- Closes the gearcase of a robot's drive wheel. The case is also the wheel's swinging arm.
- Datum: pivot axis at the joint face; (forward, up), z outward, mm.
- Pivot pin: 3 mm; its saddle starts at z 4.0. The arm swings down through a floor opening whose edge lies at z 3.9.
- Axle (-35, 3.5): flanged bush 6 × 3, flange 8 × 1 on the inside; up to 20 N.
- Idler pins, 2 mm, stand out 1.5: (-13, 14.2) and (-17.9, 0.1). The second idler's gate mark runs 2.4 from its axis.
- Chamber: circles of 29.4 round the axle, 25.7 round the idlers, 8.3 round the motor (2, 15). The axle's gear, 28.4 across, ends 0.3 below the joint; its gate mark, 5 from its axis, needs 0.7 of room above the gear.
- Screw holes in the case: (-52.8, 3.5), (-31.3, 20.9), (-3.8, -7.5), (6, 9.6).
- Spring hook at (4, 17.5), z 6.7: 15 N rearward. The spring is 6.2 across.
- Drop stop meets the arm at (-7, 9.5), z 4.1 to 5.9, with 20 N; a switch there at z 7.7.
- Outer wall at z 10.1. Hair, dust, grease. 200,000 a year.

This lid is a bearing plate as much as a cover, so I mould it in PA6 with 30% glass. The plate is 1.6 mm thick, with local bosses where it carries load.

A tongue 1.2 mm thick enters the chamber by 2.5 mm and locates the lid before the pins arrive. It is left out round the axle's gear, which lies too close to the joint. Four 2.2 mm screws hold the lid.

The bush's flange lies inside, so the bush cannot work its way out. The pin seats are blind, 2.06 mm wide and 2.2 mm deep: the pins get 0.7 mm of end room and cannot hold the joint open. A 0.6 mm groove clears the second idler's gate mark. A dish 0.4 mm deep clears that of the axle's gear: 0.3 + 0.4 = 0.7 mm.

The spring's peg is 3.6 mm thick. Its load acts 3.4 mm beyond the raised base: 15 × 3.4/4.6 = 11 MPa. The stop peg is 4.6 mm thick. Both reach z 9.4, so the stop peg covers the switch and the outer wall keeps the hook on. Ribs 2 mm wide tie the pegs to the idler bosses.

The part in OpenSCAD (millimetres):

```openscad
// Right gearcase lid. x is forward and y up from the pivot's axis, z outward; the joint face lies at z = 11.

$fn = 96;
eps = 0.01;

ORIGIN = [0, 0];
FINE_DRAFT = 0.6;
GATE_ROOM = 0.7;
RIB = 2.0;
THIN = 1.6;
PLAY = 0.3;
CLEAR = 2.5;
WHEEL_Y = -2;
WHEEL_D = 50;
WHEEL_OPENING_X = 125;
MODULE = 0.5;
LAST_MODULE = 0.6;
SHIFT = 0.3;
PINION = 12;
IDLER = 48;
WHEEL_TEETH = 46;
CHAMBER = 11;
GEAR_PIN = 2;
PIN_SEAT = 1.5;
PIN_ROOM = 0.7;
LAYERS = [[0.4, 3.4], [3.7, 6.7], [7.0, 10.7]];
IDLER_GATE = [2.4, 0.9];
WHEEL_GATE = [5, 1.5];
STAGE = MODULE * (PINION + IDLER) / 2;
PIVOT_Y = 33;
PIVOT_Z = 21.5;
PIVOT_D = 3;
CASE_X = 110.1;

function polar(centre, reach, angle) = centre + reach * [cos(angle), sin(angle)];
function bearing(a, b) = atan2(b[1] - a[1], b[0] - a[0]);

// The point to_a from a and to_b from b, left (1) or right (-1) of the line from a to b.
function corner(a, to_a, b, to_b, side) =
    let (span = norm(b - a))
    polar(a, to_a, bearing(a, b) + side * acos((to_a^2 + span^2 - to_b^2) / (2 * to_a * span)));

function tip_r(module_size, teeth) =
    module_size * (teeth / 2 + 1 + (teeth == PINION ? SHIFT : -SHIFT));

ARM_AXLE = [WHEEL_Y - PIVOT_Y, WHEEL_D / 2 - PIVOT_Z];
ARM_MOTOR = [2, 15];
ARM_FIRST = polar(ARM_MOTOR, STAGE, 183);
ARM_SECOND = corner(ARM_AXLE, LAST_MODULE * (PINION + WHEEL_TEETH) / 2, ARM_FIRST, STAGE, -1);
ARM_EARS = [polar(ARM_AXLE, 17.8, 180), polar(ARM_AXLE, 17.8, 78), polar(ARM_SECOND, 16, -28), [6, 9.6]];
ARM_EAR_D = 5;
SPRING_PEG = [4, 17.5];
STOP_PEG = [-7, 9.5];
PEG_D = 3.6;
STOP_PEG_D = 4.6;
SPRING_X = 127.8;
SPRING_D = 6.2;
OUTER_BUSH = [3, 6, 3];
BUSH_FLANGE = [8, 1];
COVER_OUT = 132.8;

top = CHAMBER + THIN;
sleeve = WHEEL_OPENING_X - CASE_X - 0.2;
rib_top = SPRING_X - SPRING_D / 2 - PLAY - CASE_X;
peg_top = COVER_OUT - THIN - 0.7 - CASE_X;
seat_d = GEAR_PIN + 0.06;
seat_depth = PIN_SEAT + PIN_ROOM;


// Upright discs from z0 up to z1. They narrow upward by the draft angle, and have their true size at true_at.
module discs(d, points, z0, z1, taper = 0, true_at = 0) {
    for (at = points)
        translate([at[0], at[1], z0])
            cylinder(h = z1 - z0,
                     r1 = d / 2 - (z0 - true_at) * tan(taper),
                     r2 = d / 2 - (z1 - true_at) * tan(taper));
}

module slot(a, b, width, z0, z1) {
    hull() discs(width, [a, b], z0, z1);
}

// Chamfers the mouth of a bore that runs up (1) or down (-1) from z.
module lead_in(d, z, way, at = ORIGIN) {
    translate([at[0], at[1], z])
        mirror([0, 0, way < 0 ? 1 : 0])
            translate([0, 0, -eps])
                cylinder(h = 2 * PLAY + eps, r1 = d / 2 + PLAY + eps, r2 = d / 2 - PLAY);
}

// The chamber round the gear train.
module arm_lobes(more, z0, z1, taper = 0) {
    room = 2 * (0.5 + more);
    discs(2 * tip_r(LAST_MODULE, WHEEL_TEETH) + room, [ARM_AXLE], z0, z1, taper, CHAMBER);
    discs(2 * tip_r(MODULE, IDLER) + room, [ARM_SECOND, ARM_FIRST], z0, z1, taper, CHAMBER);
    discs(2 * tip_r(MODULE, PINION) + room, [ARM_MOTOR], z0, z1, taper, CHAMBER);
}

// A rim on the lid that enters the chamber ahead of the pins, wherever no gear is in its way.
module lid_tongue() {
    end = CHAMBER - 2.5;
    difference() {
        arm_lobes(-0.05, end, CHAMBER + eps, -3);
        arm_lobes(-1.25, end - eps, CHAMBER + 2 * eps, 3);
        discs(2 * tip_r(LAST_MODULE, WHEEL_TEETH) + 2, [ARM_AXLE],
              end - eps, CHAMBER + 2 * eps, 3, CHAMBER);
    }
}

module plate() {
    arm_lobes(THIN, CHAMBER, top);
    discs(ARM_EAR_D, ARM_EARS, CHAMBER, top);
    discs(6.4, [ORIGIN], CHAMBER, top);
    translate([0, 0, CHAMBER])
        linear_extrude(THIN)
            polygon([ORIGIN, STOP_PEG, ARM_SECOND, ARM_EARS[2]]);
}

// Blind seats of the idlers' pins: wide, with room for the longest pin. A groove round one clears that idler's gate.
module pin_seats() {
    discs(seat_d, [ARM_FIRST, ARM_SECOND], CHAMBER - eps, CHAMBER + seat_depth);
    difference() {
        discs(2 * IDLER_GATE[0] + 1.4, [ARM_SECOND], CHAMBER - eps, CHAMBER + GATE_ROOM - 0.1);
        discs(2 * IDLER_GATE[0] - 1.1, [ARM_SECOND], CHAMBER - 2 * eps, CHAMBER + GATE_ROOM);
    }
    for (at = [ARM_FIRST, ARM_SECOND])
        lead_in(seat_d, CHAMBER, 1, at);
}

module gearcase_lid() {
    difference() {
        union() {
            plate();
            discs(BUSH_FLANGE[0] + 3, [ARM_AXLE], top - eps, CHAMBER + OUTER_BUSH[2]);
            lid_tongue();

            // Pivot sleeve, and the ribbed pegs for drop stop and spring; the cover's wall keeps the spring's hook on
            discs(5.4, [ORIGIN], top - eps, sleeve);
            for (ends = [[SPRING_PEG, ARM_FIRST], [SPRING_PEG, STOP_PEG], [STOP_PEG, ARM_SECOND]])
                slot(ends[0], ends[1], RIB, top - eps, rib_top);
            discs(PEG_D + 1.2, [SPRING_PEG], top - eps, rib_top);
            discs(PEG_D, [SPRING_PEG], top - eps, peg_top, FINE_DRAFT, 126 - CASE_X);
            discs(STOP_PEG_D, [STOP_PEG], top - eps, peg_top, FINE_DRAFT, 126 - CASE_X);

            discs(GEAR_PIN + 2.4, [ARM_FIRST, ARM_SECOND], CHAMBER + 1, CHAMBER + seat_depth + 0.9);
        }
        discs(OUTER_BUSH[1], [ARM_AXLE], CHAMBER - eps, CHAMBER + 5);
        discs(CLEAR, ARM_EARS, CHAMBER - eps, CHAMBER + 5);
        discs(PIVOT_D + 0.15, [ORIGIN], CHAMBER - eps, CHAMBER + 5);
        discs(BUSH_FLANGE[0] + 0.3, [ARM_AXLE], CHAMBER - eps, CHAMBER + BUSH_FLANGE[1]);
        lead_in(OUTER_BUSH[1], CHAMBER + BUSH_FLANGE[1], 1, ARM_AXLE);
        lead_in(PIVOT_D + 0.15, sleeve, -1);
        pin_seats();
        // Dish over the wheel gear's gate
        discs(2 * WHEEL_GATE[0] + 2.4, [ARM_AXLE], CHAMBER - eps, LAYERS[2][1] + GATE_ROOM);
    }
}

gearcase_lid();
```
